The heat shield on a cutting carriage is lined up by hand before its fixings are tightened. This piece does the lining up, by drawing a tab of the shield toward a fixed lug.

Heights are from the lug's top, on the axis of its 4.5 mm hole:
- The lug is 10 mm thick.
- The tab's top lies 24 mm down. An M4 nut is fixed under it, from 24.6 to 27.5 mm down.
- A spring of 5.4 mm bore fills the gap between lug and tab and pushes them apart with about 11 N, and with 25 N once the tab is 5 mm up.
- The tab must be able to rise 5 mm.
- It swings with the shield about a screw, 96 mm from this axis along the plate's face and 32 mm below the tab's top. The shield's second screw, an M4, stands in a 5.5 mm hole 32 mm from that pivot.
- A wheel's disc, 70 mm across, turns in a 73 mm opening in the shield's edge. Their common centre is 88 mm from the pivot.
- Beside the hole a plate stands up 6 mm above the lug, its face 5 mm from the axis.

It is turned by fingers, close to flame and spatter. Make 500 a year.

Fingers need a wide head, but the plate beside the hole stands only 5 mm from the axis. So an 8 mm collar rests on the lug and rises 7 mm. The head, 15.5 mm across and 7 mm high, begins there, 1 mm above the plate.

Below the collar a plain 4 mm shank passes through the hole and the spring. The M4 thread runs from 18 to 30 mm down. The nut can climb from 24.6 to 18 mm, which gives 6.6 mm of lift, at 0.7 mm a turn. A groove, 3 mm in diameter at its floor, ends the thread.

The thread has the lift, but the lug and the shield, with the holes listed above, don't let the tab rise 5 mm. That turns the shield by 3° and carries the nut 1.7 mm sideways, while the shank's play in the lug lets the screw lean only 0.8 mm there. The shield's second screw needs 1.7 mm of play too, and has 0.75 mm. The shield's opening shifts by 4.6 mm, and strikes the wheel's disc after 1.5 mm. No change to the screw cures that, so it is asked of the designers of those two pieces:
- The lug's hole is to be lengthened by 3 mm toward the pivot. The nut tilts the screw by 3° too, so with the tab 5 mm up the shank stands 1.7 + 1.1 = 2.8 mm off at the lug's top.
- The shield's 5.5 mm hole is to be lengthened by 1.5 mm each way, square to the line between its two screws. That gives 0.75 + 1.5 = 2.25 mm of play for the 1.7 mm.
- The shield's opening is to be widened from 73 to 83 mm, which still leaves the disc 1.9 mm with the tab 5 mm up.

Until all three are made, the tab stops short of its 5 mm. The screw suits the longer hole as it is: that stays 4.5 mm wide, and the 8 mm collar rests on both its sides.

The spring's 25 N is nothing for an M4 screw. The surroundings decide the material: stainless 303 won't rust into its nut, and it turns well. The whole piece is turned from bar.

The part in build123d (millimetres):

```python
"""Trim screw."""

from math import acos, cos, radians, sin, tan
from build123d import *

def polar(r, angle, x=0, y=0):
    return x + r * cos(radians(angle)), y + r * sin(radians(angle))


def land(d, z0, z1, c0=0, c1=0):
    """One diameter of a turned profile, as (diameter, z) points, with its chamfers."""
    return [*([(d - 2 * c0, z0)] if c0 else []), (d, z0 + c0), (d, z1 - c1), *([(d - 2 * c1, z1)] if c1 else [])]


TRIM_SCREW = [*land(4, -30, -18, 0.4), *land(3, -18, -16.5), *land(4, -16.5, 0), *land(8, 0, 7), *land(15.5, 7, 14, 0.5, 0.5)]


def place(at, way, x=None):
    return Plane(at, x_dir=x, z_dir=way).location


def outline(corners):
    """A face from corners (x, y) or (x, y, radius)."""
    points, ends, edges = [Vector(c[0], c[1]) for c in corners], [], []
    for k, corner in enumerate(corners):
        p = points[k]
        a, b = (points[k - 1] - p).normalized(), (points[(k + 1) % len(points)] - p).normalized()
        if len(corner) > 2:
            half = acos(a.dot(b)) / 2
            ends.append((p + a * (corner[2] / tan(half)), p + (a + b).normalized() * (corner[2] / sin(half) - corner[2]), p + b * (corner[2] / tan(half))))
        else:
            ends.append((p,))
    for before, here in zip([ends[-1], *ends], ends):
        if (before[-1] - here[0]).length > 1e-6:
            edges.append(Edge.make_line(before[-1], here[0]))
        if len(here) > 1:
            edges.append(Edge.make_three_point_arc(*here))
    face = Face(Wire(edges))
    return face if face.normal_at().Z > 0 else -face


def upright(face, z0, z1, mode=Mode.ADD):
    extrude(Plane.XY.offset(z0) * face, z1 - z0, mode=mode)


def spun(profile):
    """The solid of a turned profile, about z."""
    points = [(0, profile[0][1]), *[(d / 2, z) for d, z in profile if d], (0, profile[-1][1])]
    return Solid.revolve(Plane.XZ * outline(points), 360, Axis.Z)


def drill(holes):
    """Cuts holes; threads stand at their major diameter."""
    for h in holes:
        lead = (h.sink - h.d) / 2 if h.sink else 0
        profile = [*([(h.sink, 0)] if lead else []), (h.d, lead), (h.d, h.depth)]
        if not h.through and h.kind in ("tap", "ream"):
            d, more = (h.d - h.pitch, 2 * h.pitch) if h.kind == "tap" else (round(h.d, 1) - 0.2, 1)
            profile += [(d, h.depth), (d, h.depth + more)]
        if not h.through and h.kind in ("tap", "ream", "drill"):
            profile.append((0, profile[-1][1] + 0.3 * profile[-1][0]))
        add(place(h.at, h.way) * spun(profile), mode=Mode.SUBTRACT)


def hexagon(flats):
    return outline([polar(flats / 2 / cos(radians(30)), 60 * k) for k in range(6)])


profile = TRIM_SCREW
holes = ()
flats = 0

with BuildPart() as piece:
    add(spun(profile))
    if flats:
        upright(hexagon(flats), profile[0][1], profile[-1][1], Mode.INTERSECT)
    drill(holes)

result = piece.part
```
